- Ties a fixed steel ladder to the machine it serves. One is used at the foot, on top of a base plate, and one at the head, under a platform deck.
- Ladder: two upright flats, 10 mm wide and 60 deep, 420 mm over their outsides.
- Datum: the uprights' front edge. Both mounting faces are level and have two M12 threads, 280 mm apart, 75 mm in front of it.
- The base plate ends 20 mm short of the uprights, the deck 10 mm short.
- Load: ladder and cage of 100 kg and a climber of 150 kg, 2.5 kN in all, at the middle of the uprights. One bracket may have to take everything.
- Indoors, painted with the ladder; 24 a year.

A flat plate does both jobs, because both mounting faces are level. A plain one, 420 mm wide, would meet only the front edges of the uprights. That leaves a weld only 10 mm long on each upright, too short to hang a climber from: EN 1993-1-8 lets no fillet under 30 mm carry load. So the plate is 480 mm wide, 30 mm past each upright, and has an ear at each rear corner, 29 mm wide and 60 mm long, which lies along the upright's outer face and is welded to it over the full 60 mm, above and below. A gap of 1 mm beside each upright lets the ears slip over the welded ladder, and the welds bridge it. At its root an ear bends with 1,250 x 30 = 37.5 N m, or 78 MPa. The plate reaches 100 mm forward, which leaves 25 mm from the bolt line to the front edge.

The worst bending is at the head, where the plate hangs from its bolts, 105 mm from the load: 2,500 x 105 = 263 N m. If only 50 mm of width beside each upright works, 10 mm plate sees 158 MPa, which S235 still carries. The plate pries on its front edge, so the two bolts share a pull of 2,500 x 130 / 25 = 13 kN, which M12 takes easily.

It is laser-cut with two 13.5 mm holes. The plate is the same on both faces, so one pattern serves foot and head.

The model, in OpenSCAD:

```openscad
// Ladder bracket.

$fn = 96;

CLEAR_12 = 13.5;
LADDER_W = 400;
STILE = [60, 10];
LADDER_EAR_W = 29;
LADDER_EAR_GAP = 1;  // the gap lets the ears slip over the welded ladder
LADDER_BRACKET = [LADDER_W + 2 * (STILE[1] + LADDER_EAR_GAP + LADDER_EAR_W), 100, 10];
LADDER_BOLTS = [[-140, -75], [140, -75]];

width = LADDER_BRACKET[0];
depth = LADDER_BRACKET[1];
t = LADDER_BRACKET[2];

module holes(d, points) {
    for (p = points)
        translate(p)
            circle(d = d);
}

module bracket() {
    linear_extrude(t) {
        difference() {
            square([width, depth], center = true);
            translate([0, depth / 2])
                holes(CLEAR_12, LADDER_BOLTS);
        }
        for (i = [-1, 1])
            translate([i * (width - LADDER_EAR_W) / 2, (depth + STILE[0]) / 2])
                square([LADDER_EAR_W, STILE[0]], center = true);  // an ear, welded along the stile's outer face
    }
}

bracket();
```
